Top and sides of a benchtop centrifuge, lowered over the machine. Datum, in mm: x from the left side, y from the front edge, z from the bench.

- Outside 770 wide, deck z 367, lower edge z 17. The front wall lies against it at y 0, the rear wall at y 588.5.
- Base rims outside x 1.5 and 768.5, M5: y 45/220/395/570, z 32.
- A 5 mm guard plate under the deck carries lid and locks.
- Through the deck: 484 mm bowl at (272,320), its seal landing on radius 243.5 to 250; 4x20 strikers at (57,54), (487,54), M5 21 mm either side; 15 mm gas springs at x 56/488, y 519 to 546; M6 hinge screws at x 83±12/461±12, y 575.
- Right side: condenser, y 222 to 558, M5 at y 243/537, z 51/350. Its fan blows through a 214 mm ring round a 90 mm hub. No finger may enter.
- M4 wall screws, x 140/385/630: front z 347, rear z 354; also rear x 13/757, z 200.
- Earth lead with an M4 ring, inside the rear at x 757, z 100.
- 1,200 a year.

The guard plate takes the pull of lid and locks, so the casing only has to cover. It is 1.5 mm DC01 sheet, laser cut, folded with one inside radius of 1.5 mm, and powder coated. Front, back and underside stay open, which lets it come down over the machine.

The right side has 130 slots of 60 x 4 mm in front of the condenser. Together they open 130 x 237 mm² = 308 cm², a little more than the 296 cm² between the fan's ring and hub. At 4 mm wide they keep fingers out. Ten more slots lie further forward.

The mouth is 487 mm across: 1.5 mm clear of the bowl all round, with a 6.5 mm land left for the seal.

Lips at the deck's front and rear and on the sides' rear edges stiffen them and hold the wall screws. The front lip is 30 mm deep because its screws sit 20 mm below the deck; the rear ones are 22 mm. The sheet would give M4 only two turns, so clinch nuts are pressed in. An earth stud sits in the right rear lip.

The part in CadQuery (millimetres):

```python
"""Casing."""

import cadquery as cq

X, Y, Z = cq.Vector(1, 0, 0), cq.Vector(0, 1, 0), cq.Vector(0, 0, 1)
WIDTH = 770
DEPTH = 590
DECK = 367
FOOT_H = 17
SKIN = 1.5
CLINCH_HOLE = {4: 5.4, 5: 6.4}
BACK = DEPTH - SKIN
LIP = 22
FRONT_LIP = 30
TRAY_SCREW_Z = 32
SIDE_SCREWS = [(45 + 175 * i, TRAY_SCREW_Z) for i in range(4)]
VENT_L, VENT_W, VENT_COLUMN, VENT_ROW, VENT_TOP = 60, 4, 67.5, 10.5, 335
SIDE_VENTS = [(y + VENT_COLUMN * i, VENT_TOP - VENT_ROW * j) for y, columns, rows in ((75, 2, 5), (252, 5, 26))
              for i in range(columns) for j in range(rows)]
WALL_SCREWS = [(x, TRAY_SCREW_Z) for x in (140, WIDTH / 2, WIDTH - 140)]
REAR_NUTS = [(x, DECK - 13) for x, _ in WALL_SCREWS] + [(13, 200), (WIDTH - 13, 200)]
FRONT_NUTS = [(x, DECK - 20) for x, _ in WALL_SCREWS]
AXIS = cq.Vector(272, 320, 0)
BOWL_R = 241
BOWL_T = 1
DECK_HOLE_R = BOWL_R + BOWL_T + 1.5
HINGE_X = 189
HINGE_Y = 575
HINGE_BOLT = 12
STRUT_X = 216
STRUT_SLOT_Y, STRUT_SLOT = 532, (30, 20)
LOCK_X = 215
LOCK_Y = 54
LOCK_SCREW = 21
STRIKER_SLOT = (7, 26)
CONDENSER_SCREWS = [(y, z) for y in (243, 537) for z in (51, 350)]
CASING_STUD = (WIDTH - 13, 100)
STUD_SEAT = 4.02


def holes(plane, origin, d, spots, depth):
    return cq.Workplane(plane, origin=origin).pushPoints(spots).circle(d / 2).extrude(depth)


def flange(corner, inward, toward, height, length, t, reach=None):
    """A bent edge of inside radius t; corner is the middle of its outer corner line."""
    reach = reach or 3 * t
    return (
        cq.Workplane(cq.Plane(corner, inward, inward.cross(toward)))
        .moveTo(reach, 0)
        .lineTo(2 * t, 0)
        .tangentArcPoint((0, 2 * t), relative=False)
        .lineTo(0, height)
        .lineTo(t, height)
        .lineTo(t, 2 * t)
        .tangentArcPoint((2 * t, t), relative=False)
        .lineTo(reach, t)
        .close()
        .extrude(length / 2, both=True)
    )


def deck_openings(depth):
    """The chamber's mouth and the holes for locks, gas springs and hinges."""
    sides = (-1, 1)
    return (
        cq.Workplane("XY", origin=(AXIS.x, 0, DECK))
        .moveTo(0, AXIS.y)
        .circle(DECK_HOLE_R)
        .pushPoints([(s * LOCK_X, LOCK_Y) for s in sides])
        .rect(*STRIKER_SLOT)
        .pushPoints([(s * LOCK_X + i * LOCK_SCREW, LOCK_Y) for s in sides for i in sides])
        .circle(5.5 / 2)
        .pushPoints([(s * STRUT_X, STRUT_SLOT_Y) for s in sides])
        .slot2D(*STRUT_SLOT, 90)
        .pushPoints([(s * HINGE_X + i * HINGE_BOLT, HINGE_Y) for s in sides for i in sides])
        .circle(6.6 / 2)
        .extrude(-depth)
    )


t, middle = SKIN, BACK / 2

left = flange((0, middle, DECK), X, -Z, DECK - FOOT_H, BACK - 4 * t, t, reach=WIDTH / 2)
right = flange((WIDTH, middle, DECK), -X, -Z, DECK - FOOT_H, BACK - 4 * t, t, reach=WIDTH / 2)
casing = left.union(right)
for x, inward in ((0, X), (WIDTH, -X)):
    casing = casing.union(flange((x, BACK, 195), -Y, inward, LIP, 290, t))
for y, inward, deep in ((0, Y, FRONT_LIP), (BACK, -Y, LIP)):
    casing = casing.union(flange((WIDTH / 2, y, DECK), inward, -Z, deep, WIDTH - 12, t))

vents = (
    cq.Workplane("YZ", origin=(WIDTH, 0, 0))
    .pushPoints(SIDE_VENTS)
    .slot2D(VENT_L, VENT_W)
    .extrude(-t)
)

casing = (
    casing
    .cut(deck_openings(t))
    .cut(vents)
    .cut(holes("YZ", (0, 0, 0), 5.5, SIDE_SCREWS, t))
    .cut(holes("YZ", (WIDTH, 0, 0), 5.5, SIDE_SCREWS + CONDENSER_SCREWS, -t))
    .cut(holes("XZ", (0, BACK, 0), CLINCH_HOLE[4], REAR_NUTS, t))
    .cut(holes("XZ", (0, t, 0), CLINCH_HOLE[4], FRONT_NUTS, t))
    .cut(holes("XZ", (0, BACK, 0), STUD_SEAT, [CASING_STUD], t))
)

result = casing
```
